A robot car's hollow tyre has no air pressure and needs something inside to hold its tread up.

- The space is a ring: the tyre's inside is 60 mm in diameter, and the wheel's two supporting ribs are 52 mm in diameter.
- Across the wheel, the tyre's beads stand 18 mm apart. The ribs' outer faces are also 18 mm apart, with a well of 46.4 mm diameter between them.
- The wheel carries 5.2 N and is pushed sideways with 3.2 N when the car turns.
- It goes on over a 53 mm lip by hand, before the tyre, and must not rattle.
- 8,000 a year, with no mould of its own.

With no mould allowed, the part should be a plain length of something that can be bought, and a foam tube meets that. Each insert is one straight cut from extruded tube.

The bore is 52 mm, so the ring sits on both ribs and bridges the well between them. The outside is 60 mm, which fills the tyre without stretching it. That leaves 4 mm of foam under the tread.

At 18 mm wide it covers both ribs fully and just touches the beads, so it can't wander sideways or rattle. Foam also stretches easily over the 53 mm lip, only 1 mm more than its own bore.

How far 4 mm of foam gives under 5.2 N depends on its grade, which a loaded wheel has to show.

CAD program (OpenSCAD, mm):

```openscad
// Tyre insert. A foam ring between the rim's ribs and the tread.

$fn = 96;

TYRE_D = 65;
RIB_D = 52;
TYRE_WALL = 2.5;
INSERT_W = 18;

eps = 0.01;

difference() {
    cylinder(r = TYRE_D / 2 - TYRE_WALL, h = INSERT_W, center = true);
    cylinder(r = RIB_D / 2, h = INSERT_W + 2 * eps, center = true);
}
```
